- Closes the end of an elbow joint on a surgical arm and lets its leads out; 20 needed a year.
- z = 0 is the drum's shoulder, on which the cap seats. The drum's spigot is 34.95 mm across and 8 mm long, with two M2 threads at z 4.9, at 35° and 215°.
- A circuit board sits in the spigot. Its plugs reach z 14.5, and their leads need about 7 mm above that.
- A flat reserve cell, 21 x 14 x 3.2 mm, is to be bonded inside the cap.
- Three cable glands, M6 x 0.75 with a 3 mm thread, an 8 mm hexagon and an O-ring under it, leave through the side, next to each other. Each must hold a 30 N pull.
- The cap lies under a sterile drape and is wiped with disinfectant.

Two needs pull on the wall: the glands want 3 mm of thread, the spigot wants room. I turn the cap from 6061-T6 bar with a stepped bore inside a plain 38 mm outside. Over the spigot the bore is 35 mm and the wall 1.5 mm, enough for countersunk M2 heads. By z 13.5 the bore has narrowed to 32 mm, which leaves 3 mm where the glands screw in.

The glands sit at z 18.5, 36° apart. They seat 18.4 mm from the cap's axis, which spaces them 2 × 18.4 × sin 18° = 11.4 mm, so 8 mm hexagons, 9.2 mm over corners, clear each other.

The glands' hexagons are flat and the wall is round: 4 mm from a hole's middle it has fallen away by 0.4 mm. On the bare wall the O-ring wouldn't be pressed all round, and disinfectant could creep in to the board. So each gland hole has a spot face 9.5 mm across and 0.6 mm deep, on which the whole hexagon lies flat. That leaves 2.4 mm of thread, three turns, which is ample for 30 N.

The inside ends at z 25.5. With the cell bonded there, 7.8 mm is left over the plugs for the leads. The crown is 1.5 mm thick, and its outer edge is rounded by 3 mm so that it doesn't cut the drape. The cap is anodised for wiping.

The part in build123d (millimetres):

```python
"""Elbow cap. Here the drum's shoulder, z = 0 in the brief, is at z = 47."""

from dataclasses import dataclass
from build123d import *

SUNK = 0.2  # countersunk heads lie this far under the face
PITCHES = {1.6: 0.35, 2: 0.4, 2.5: 0.45, 3: 0.5, 4: 0.7, 5: 0.8, 6: 1, 16: 1.5}
CLEARANCE = {1.6: 1.8, 2: 2.4, 2.5: 2.9, 3: 3.4, 4: 4.5, 5: 5.5, 6: 6.6}
SUNK_HEAD = {2: (4.48, 1.3), 2.5: (5.6, 1.5), 3: (6.72, 2), 4: (8.96, 2.5)}  # ISO 10642: head, key
DOWN = (Align.CENTER, Align.CENTER, Align.MAX)
GLAND = (6, 8)
GLAND_PITCH = 0.75


@dataclass(frozen=True)
class Holes:
    """Like holes, each along -z of its place. kind: drill, ream, tap or flat; sink: countersink at the face; head: counterbore and its depth; fine: a fine pitch."""

    places: list
    d: float
    depth: float
    kind: str = "drill"
    through: bool = False
    sink: float = 0
    head: tuple = ()
    fine: float = 0

    @property
    def pitch(self):
        return self.fine or PITCHES[self.d]

    @property
    def seats(self):
        """Where the screws bear."""
        return [place * Pos(0, 0, -(self.head[1] if self.head else SUNK if self.sink else 0)) for place in self.places]

    @property
    def drilled(self):
        """Depth of the full diameter of the drill."""
        return self.depth + (2.5 * self.pitch if self.kind == "tap" and not self.through else 0)


def drill(*groups):
    for holes in groups:
        with Locations(*holes.places):
            Cylinder(holes.d / 2, holes.depth, align=DOWN, mode=Mode.SUBTRACT)
            if holes.drilled > holes.depth:
                Cylinder((holes.d - holes.pitch) / 2, holes.drilled, align=DOWN, mode=Mode.SUBTRACT)
            if holes.sink:
                with Locations((0, 0, 1)):
                    Cone(holes.d / 4, holes.sink / 2 + 1, holes.sink / 2 + 1 - holes.d / 4, align=DOWN, mode=Mode.SUBTRACT)
            if holes.head:
                Cylinder(holes.head[0] / 2, holes.head[1], align=DOWN, mode=Mode.SUBTRACT)


def sunk_holes(places, screw, depth):
    return Holes(places, CLEARANCE[screw], depth, through=True, sink=round(SUNK_HEAD[screw][0] + 2 * SUNK, 2))


def gland_holes(places, depth, gland=GLAND, head=()):
    return Holes(places, gland[0], depth, "tap", True, head=head, fine=GLAND_PITCH)


def round_about(d, z, angles):
    return [Rot(0, 0, angle) * Pos(d / 2, 0, z) * Rot(0, 90, 0) for angle in angles]


def half_section(outline):
    """The section of a turned piece, through corners (diameter, z); a third number chamfers that corner, or rounds it if negative."""
    with BuildSketch(Plane.XZ) as section:
        with BuildLine():
            Polyline([(d / 2, z) for d, z, *_ in outline], close=True)
        make_face()
        for d, z, size in (corner for corner in outline if len(corner) == 3):
            corner = section.vertices().sort_by_distance((d / 2, z))[0]
            chamfer(corner, size) if size > 0 else fillet(corner, -size)
    return section.sketch


def make_turned(outline, *holes):
    with BuildPart() as part:
        revolve(half_section(outline), Axis.Z)
        drill(*holes)
    return part.part


CAP_SEAM = 47
ELBOW_CAP_D = 38
ELBOW_CAP_END = 74
CAP_WALL = 1.5
CAP_BORE = 35
CAP_SCREW_Z = 51.9
CAP_SCREW_ANGLES = (35, 215)
CELL_ROOM_D = 32
ELBOW_GLAND_Z, ELBOW_GLAND_ANGLES, ELBOW_BORE_STEP = 65.5, (-6, 66, 30), 59
ELBOW_GLAND_SEAT = (9.5, 0.6)  # a spot face in the round wall, on which a gland's O-ring seals: diameter and depth
ELBOW_CEILING = ELBOW_CAP_END - CAP_WALL
ELBOW_CAP = [(CAP_BORE, CAP_SEAM, 0.3), (ELBOW_CAP_D, CAP_SEAM, 0.5), (ELBOW_CAP_D, ELBOW_CAP_END, -3), (0, ELBOW_CAP_END), (0, ELBOW_CEILING), (CELL_ROOM_D, ELBOW_CEILING),
             (CELL_ROOM_D, ELBOW_BORE_STEP + 1.5), (CAP_BORE, ELBOW_BORE_STEP)]
ELBOW_CAP_HOLES = sunk_holes(round_about(ELBOW_CAP_D, CAP_SCREW_Z, CAP_SCREW_ANGLES), 2, 2)
ELBOW_CAP_CABLE_HOLES = gland_holes(round_about(ELBOW_CAP_D, ELBOW_GLAND_Z, ELBOW_GLAND_ANGLES), 3.5, head=ELBOW_GLAND_SEAT)  # the last, in the middle at 30 degrees, is for a motor's lead

result = make_turned(ELBOW_CAP, ELBOW_CAP_HOLES, ELBOW_CAP_CABLE_HOLES)
```
